Rain, leaves and hose spray must stay out of the air vent on top of an outdoor valve, while air still gets in freely through at least 2,200 mm². The cover for this sits on an 11 mm nut and is clamped from above on a 1/4 inch stud. Below the nut's top face, the valve's round crown is 89 mm across at 21.5 mm down, with the open vent in its middle, and widens to 121 mm at 46 mm down. The cover is the part that people see first, and 6,000 are needed a year.

A shallow dome does the job in one piece: 1 mm aluminium 5052-H32, blanked, drawn, pierced and anodised gold against weather. Its wall leans outward all the way to the rim, so it leaves the punch easily, and the large 42 mm bend radius is gentle on the sheet.

The rim hangs 25.5 mm below the seating face, 4 mm lower than the top of the crown, so spray from the side does not look straight into the vent. The dome is 138 mm across. At the rim's height the crown is about 94 mm across, which leaves a ring about 21 mm wide, over 7,000 mm², so the cover never throttles the air.

The middle is flat for 60 mm, which gives the nuts a square seat. A 6.6 mm hole clears the stud.

The part in OpenSCAD (millimetres):

```openscad
// Canopy.

$fn = 256;

canopy_t = 1;
canopy_flat_r = 30;
canopy_bend_r = 42;
canopy_rim_z = -25.5;
canopy_hole = 6.6;

bend_z = canopy_t - canopy_bend_r;  // centre height of both bend arcs
inner_r = canopy_bend_r - canopy_t;
rim_h = canopy_rim_z - bend_z;
bend_steps = 48;

// Points of a bend arc, between the angles a0 and a1
function bend(r, a0, a1) = [
    for (i = [0 : bend_steps])
        let (a = a0 + (a1 - a0) * i / bend_steps)
            [canopy_flat_r + r * cos(a), bend_z + r * sin(a)]
];

module canopy() {
    rotate_extrude()
        polygon(concat(
            [[canopy_hole / 2, canopy_t]],
            bend(canopy_bend_r, 90, asin(rim_h / canopy_bend_r)),
            bend(inner_r, asin(rim_h / inner_r), 90),
            [[canopy_hole / 2, 0]]
        ));
}

canopy();
```
